This is the centre column of a folding drum throne, 5,000 a year. Measured from its lower end, an end cap plugs the first 10 mm of the bore; a runner with a 25.4 mm liner slides outside up to 120 mm; a hub bored to 25 mm is pressed on from 128.5 to 149.5 mm; and a removable collar, also bored to 25 mm, slips on from 150 mm and has its inner floor at 180 mm. Inside, a 20.9 mm guide disc slides from 11 mm to 153 mm, while an M6 screw in the collar, with a 4.6 mm flat tip, presses inward at 174.5 mm and must lock at any angle yet keep the collar from lifting off; the runner pushes sideways with up to 890 N at 8.5 mm, and the collar bends the upper end with up to 132 N m.

The side load bends the tube most at the hub's lower face: 890 N × 120 mm = 107 N m. Stock 25.4 × 2.3 mm tube in S355, reamed to 21 mm for the disc, gives 107,000/779 = 137 N/mm² there; above the hub the collar's bending gives 132,400/757 = 175, under 355.

It is sawn to 179.7 mm, which stops 0.3 mm short of the collar's floor. Only the upper part is turned. The hub's seat is 25.04 mm for a press fit, and the length above it is 24.94 mm so that the collar slips on. A 3 mm cone blends the seat into the full diameter below the hub.

The locking screw gets a groove all the way round, with a 23.5 mm floor 4.8 mm wide. Its tip can bear at any angle, and the 45 degree flanks stop the collar from lifting. The outside is chromed, with the fits masked.

The model, in FreeCAD:

```python
"""Tube."""

import FreeCAD as App
import Part
from FreeCAD import Vector

TUBE_D, TUBE_Z, TUBE_L = 25.4, 38, 179.7
TUBE_BORE = 21
SEAT_BORE, PRESS, SLIP, SEAT_BLEND = 25, 0.04, 0.06, 3  # the bore of hub and collar; the tube is turned tight for one and free for the other
HUB_Z = 166.5
HUB_H = 41.5
COLLAR_Z = HUB_Z + HUB_H
SKIRT_H = 20
HUB_SEAT_H = HUB_H - SKIRT_H - 0.5
KEY_Z = 4.5
KEY_GROOVE_D, KEY_GROOVE_W = 23.5, 4.8  # the floor of the groove that the tip of the key screw, the collar's M6 locking screw, bears on


def turned(*points):
    """The solid of revolution with this (radius, height) outline."""
    outline = Part.makePolygon([Vector(r, 0, z) for r, z in points + points[:1]])
    return Part.Face(outline).revolve(Vector(0, 0, 0), Vector(0, 0, 1), 360)


def tube_top():
    """The turned outline from the tube's top downward: spigot, the key screw's groove, the hub's seat and its blend."""
    spigot, seat, floor = (SEAT_BORE - SLIP) / 2, (SEAT_BORE + PRESS) / 2, KEY_GROOVE_D / 2
    key, half, flank, hub = COLLAR_Z + KEY_Z - TUBE_Z, KEY_GROOVE_W / 2, spigot - floor, HUB_Z - TUBE_Z
    return [(spigot - 0.3, TUBE_L), (spigot, TUBE_L - 0.3), (spigot, key + half + flank), (floor, key + half), (floor, key - half), (spigot, key - half - flank),
            (spigot, hub + HUB_SEAT_H), (seat, hub + HUB_SEAT_H - 1), (seat, hub), (TUBE_D / 2, hub - SEAT_BLEND)]


result = turned((TUBE_BORE / 2, 0), (TUBE_BORE / 2, TUBE_L), *tube_top(), (TUBE_D / 2, 0))
Part.show(result)
```
